- Closes the end of a greased worm gear case and holds the worm's bearings in place.
- Datum: the worm's axis, with x and y across it.
- Case end: aluminium, from x -20.6 to 17.5 and y -19.6 to 18.5 mm; four M3 threads, 6 mm deep, at (±14.5, ±15.5).
- Case bore: 30 mm. The bearing's outer ring lies 0.5 mm below the end face, and a shim ring of 22 x 30 mm fills that gap.
- The case's side at y 18.5 is screwed flat to a bracket, so nothing may stand past it.
- Thrust: the worm wheel slips at 24 N m on a 25 mm pitch radius, so up to 960 N pushes outward through the shim.
- The worm's shaft ends inside the case.
- Needed: 100 a year.

A thrust of 960 N puts 240 N on each corner screw. The shim presses near the rim of the bore, about 6 mm inside the screws, so a flat plate bends little. At 3 mm thick a corner strip 23 mm wide sees roughly 240 x 6.2 / (23 x 3.04² / 6) = 42 MPa, far below the yield of S355.

With no shaft to let out, the cap stays a plain blank, and it also keeps the grease in. I laser-cut it from the 3 mm steel sheet and zinc plate it. The four 3.4 mm holes are drilled in a jig.

It is 38.1 x 37.6 mm and sits 0.5 mm off centre, away from the bracket, so its edge stays 0.2 mm behind the case's side. That leaves only 1.1 mm of steel outside the two holes there, which is acceptable because the thrust pulls on the screws and not on that edge.

The model, in CadQuery:

```python
"""Worm cap."""

import cadquery as cq

PLATE_T = 3.04
CASE_W = 38.1
CASE_END_SCREWS = [(a, b) for a in (14.5, -14.5) for b in (15.5, -15.5)]

cap = (
    cq.Workplane("XY")
    .center(0, -0.5)
    .rect(CASE_W, CASE_W - 0.5)
    .extrude(PLATE_T)
    .edges("|Z")
    .fillet(3)
    .faces(">Z")
    .workplane(origin=(0, 0, 0))
    .pushPoints(CASE_END_SCREWS)
    .hole(2 * 1.7)
)

result = cap
```
